The belt of our linear slide turns back round a free wheel at the rail's far end. Please design that wheel; one per slide, 300 a year.

From its axis and mid-plane: the rail's end is 14 mm away. The belt is GT2, 6 mm wide, teeth inward, with its pitch line 0.96 mm outside the tooth tips and its back 0.38 mm further out. Both runs must leave with the pitch line 9.5 to 10.5 mm from the axis. One enters a 6.2 mm slot centred on the mid-plane. The slot's 90° V mouth, 9.2 mm wide, leads the belt in, but it may wander only about 0.2 mm to either side.

The wheel turns on two 625 bearings (5 x 16 x 5 mm). A shim, 10 mm across and 1 mm thick, goes between the inner rings and must stay near the centre while an M5 axle is entered. Parts clamped on either side touch the inner rings only. The two runs together pull up to 136 N at a stall; the wheel turns at about 160 rpm, indoors and unlubricated.

The tooth tips run on a smooth track 18 mm across, which puts the pitch line at 9 + 0.96 = 9.96 mm, inside the band asked for. Teeth on the wheel would add cost and carry nothing, since it only turns the belt back.

Flanges 6.4 mm apart leave the belt 0.2 mm a side. They are 22 mm across, 0.66 mm above the belt's back, and clear the rail's end by 3 mm.

I turn it from acetal bar in one chucking. It runs dry, and the average pressure under the belt is low: 136 / (18 × 6) = 1.3 MPa. Only about 1 mm of acetal lies between track and bearing, but the steel outer rings back it up.

The bearings press into 15.92 mm seats against a 1 mm rib. The rib's 10.5 mm bore centres the shim within 0.25 mm. At 10.2 mm wide, the wheel is narrower than the 11 mm bearing stack, so its neighbours don't rub.

CAD program (CadQuery, mm):

```python
"""Idler wheel."""

import cadquery as cq

SHIM_T = 1
WHEEL_W = 10.2
SEAT_D = 15.92  # press fit on bearing 625
SEAT_LEAD = 0.3
RIB_D = 10.5  # between the two outer rings; its bore centres the shim to 0.25, so that the axle's tip finds it
IDLER_FLANGE_D = 22
IDLER_TRACK_D = 18
IDLER_TRACK_W = 6.4  # keeps the belt within 0.2 of the slot's middle
IDLER_EDGE = 0.3


def wheel_bore():
    """Half section of the two bearing seats and the rib between them, (r, z) from the top down."""
    upper = [(SEAT_D / 2 + SEAT_LEAD, WHEEL_W / 2), (SEAT_D / 2, WHEEL_W / 2 - SEAT_LEAD), (SEAT_D / 2, SHIM_T / 2), (RIB_D / 2, SHIM_T / 2)]
    return upper + [(r, -z) for r, z in reversed(upper)]


rim = IDLER_FLANGE_D / 2
flange = [(IDLER_TRACK_D / 2, IDLER_TRACK_W / 2), (rim, IDLER_TRACK_W / 2), (rim, WHEEL_W / 2 - IDLER_EDGE), (rim - IDLER_EDGE, WHEEL_W / 2)]
wheel = (
    cq.Workplane("XZ")
    .polyline(wheel_bore() + [(r, -z) for r, z in reversed(flange)] + flange)
    .close()
    .revolve(360, (0, 0), (0, 1))
)

result = wheel
```
